- An elevator stage's top cross tube butts against an upright at each end. This part makes that joint from inside the tube.
- Tube: 50.8 × 25.4 mm, wall 1.6 mm, lying flat. Datum: centre of its end; x runs into the tube, y toward the rear.
- Upright: wall 1.6 mm, with M5 screws through it at y = ±8.
- The tube's front wall has M5 screws at x = 12.7 and 38.1.
- At the left end a pulley bracket, 4.8 mm thick, sits on the rear wall, with M5 screws at x = 12.7 and 44.5.
- The bracket pulls down with up to 680 N, 28 mm behind the rear wall. Two rivets also hold it to the upright.
- The same part should fit both ends; 2 a year.

A 1.6 mm wall is too thin to hold M5 threads, and nobody can reach a nut inside the tube. A solid block gives every screw a thread. It is sawn from 6061 bar and milled to 47.4 × 22 mm, which slides into the tube's 47.6 × 22.2 mm opening, and is drilled and tapped in a jig.

A length of 52 mm covers the bracket's farther screw and leaves 7.5 mm behind it. The threads are 10 mm deep in the end, 8 mm at the front and 9 mm at the rear, so that the drilled holes stop short of each other near the corner.

The bracket's pull acts 25.4 + 28 = 53.4 mm behind the tube's middle. If the two end screws carry the 680 N alone, they also take its twist of 36.3 N·m, 16 mm apart. The rear one then sees 340 + 2270 = 2610 N, about 206 MPa at its thread root; a class 8.8 screw yields in shear at some 370 MPa. On the upright's 1.6 mm wall it presses with 326 MPa, and 6061-T6 yields in bearing at about 380 MPa. That leaves little to spare, so the bracket's two rivets in the upright, which take a share, must not be left out.

All holes lie at mid thickness, so the block can be turned over for the other end. There the rear threads stay empty.

The model, in build123d:

```python
"""Tube plug. Fills a cross tube's end, which lies at x = 0; the tube runs toward -X, so the brief's x is -x here."""

from build123d import *

TUBE_W = 25.4
PITCH = {3: 0.5, 4: 0.7, 5: 0.8, 6: 1.0, 8: 1.25}
GAP = 15.9
STAGE_X = 152.4
CARRIAGE_X = STAGE_X - TUBE_W - GAP
PLUG_W = 47.4
PLUG_T = 22
PLUG_END = 8
PLUG_SIDE = (12.7, 38.1)
END_PLUG_L = 52
CORD_X = -CARRIAGE_X
BRACKET_SCREW = 15.9
BRACKET_SCREWS = (CORD_X - BRACKET_SCREW, CORD_X + BRACKET_SCREW)
SIDES = (-1, 1)
UP = (0, 0, 1)
RIGHT = (1, 0, 0)
BACK = (0, 1, 0)
FRONT = (0, -1, 0)


def facing(point, way, x=None):
    """A place whose Z points along way."""
    return Location(Plane(point, x_dir=x or (BACK if abs(way[0]) > 0.9 else RIGHT), z_dir=way))


def block(x0, x1, y0, y1, z0, z1, mode=Mode.ADD):
    with Locations(((x0 + x1) / 2, (y0 + y1) / 2, (z0 + z1) / 2)):
        Box(abs(x1 - x0), abs(y1 - y0), abs(z1 - z0), mode=mode)


def half_section(*points):
    """(diameter, z) points as the face that a revolve about Z takes."""
    return Face(Wire.make_polygon([(d / 2, 0, z) for d, z in points]))


def blind(d, depth, points, way=UP, tapped=False):
    """Drilled holes with their point, into faces that look along way; a tapped one is drilled three pitches deeper."""
    core, deep = (d - PITCH[d], depth + 3 * PITCH[d]) if tapped else (d, depth)
    steps = [(d, -depth), (core, -depth)] if tapped else []
    tool = Solid.revolve(half_section((0, 0), (d, 0), *steps, (core, -deep), (0, -deep - 0.3 * core)), 360, Axis.Z)
    with Locations(*(facing(p, way) for p in points)):
        add(tool, mode=Mode.SUBTRACT)


SPAN = 2 * STAGE_X - TUBE_W

with BuildPart() as plug:
    block(-END_PLUG_L, 0, -PLUG_W / 2, PLUG_W / 2, -PLUG_T / 2, PLUG_T / 2)
    blind(5, 10, [(0, s * PLUG_END, 0) for s in SIDES], RIGHT, tapped=True)
    blind(5, 8, [(-x, -PLUG_W / 2, 0) for x in PLUG_SIDE], FRONT, tapped=True)
    blind(5, 9, [(-SPAN / 2 - x, PLUG_W / 2, 0) for x in BRACKET_SCREWS], BACK, tapped=True)

result = plug.part
```
